We need a ring that keeps a gear wheel at its distance from a ball bearing on the same shaft. Take the bearing's side face as zero. The wheel's hub begins at 5.5 mm; it is 34 mm across, and its bore is open to 21.6 mm at that face. The shaft between them is 17 mm, ground to a bearing fit.

On the bearing side the ring may touch only the inner race, which is 24.4 mm across. The wheel pushes towards the bearing with up to 460 N, and the push comes and goes as the drive reverses. Everything turns together at 444 rpm in gear oil. Quantity: 2,000 a year.

Two faces set the length at 5.5 mm; what is left to choose is how wide each end may be. The bearing end is a 23 mm nose, 1 mm long, which stays inside the 24.4 mm race and can't rub on the seal or the outer ring. A cone then opens to 28 mm, so that the other end reaches well past the hub's 21.6 mm mouth.

At 460 N the hub contact carries about 2 MPa and the race about 3 MPa, so plain free-cutting steel will do without hardening. The 17.1 mm bore slides over the ground seat. It is turned from bar, parted off and faced to length, and a 0.3 mm chamfer keeps the bore's burr off the bearing's face. The nose's 23 mm outer edge lies on the race too, and a burr there would tilt the ring, so it has a 0.3 mm chamfer as well. That leaves a flat out to 22.4 mm, and the race still carries about 3 MPa.

The model, in build123d:

```python
"""Wheel spacer."""

import math
from build123d import *

B6203 = (17, 40, 12)
NEAR_BEARING_Y = -36.5
WHEEL_HUB_L = 38


def broken(corners):
    """Corners (diameter, z) or (diameter, z, chamfer) of a turned outline, as plain points (diameter, z)."""
    points = []
    for k, (d, z, *cut) in enumerate(corners):
        for other in (corners[k - 1], corners[(k + 1) % len(corners)]) if cut else ():
            part = cut[0] / math.hypot((other[0] - d) / 2, other[1] - z)
            points.append((d + (other[0] - d) * part, z + (other[1] - z) * part))
        points += [] if cut else [(d, z)]
    return points


def outline(points, plane=Plane.XY):
    """A closed sketch through points (u, v), or (u, v, radius) where the corner is rounded."""
    area = sum(a[0] * b[1] - a[1] * b[0] for a, b in zip(points, [*points[1:], points[0]]))
    with BuildSketch(plane) as sketch:
        Polygon(*[p[:2] for p in (points if area > 0 else points[::-1])], align=None)
        for radius in {p[2] for p in points if len(p) > 2}:
            fillet([v for v in sketch.vertices() if any(p[2:] == (radius,) and math.dist(p[:2], (v.X, v.Y)) < 1e-5 for p in points)], radius)
    return sketch.sketch


def half_section(corners):
    """The sketch to revolve about Z, with chamfered corners."""
    return outline([(d / 2, z) for d, z in broken(corners)], Plane.XZ)


SPACER_Y = NEAR_BEARING_Y + B6203[2]
SPACER_L = -WHEEL_HUB_L / 2 - SPACER_Y
SPACER = [(B6203[0] + 0.1, 0, 0.3), (23, 0, 0.3), (23, 1), (28, 2.5), (28, SPACER_L, 0.3), (B6203[0] + 0.1, SPACER_L, 0.3)]

with BuildPart() as spacer:
    revolve(half_section(SPACER), Axis.Z)

result = spacer.part
```
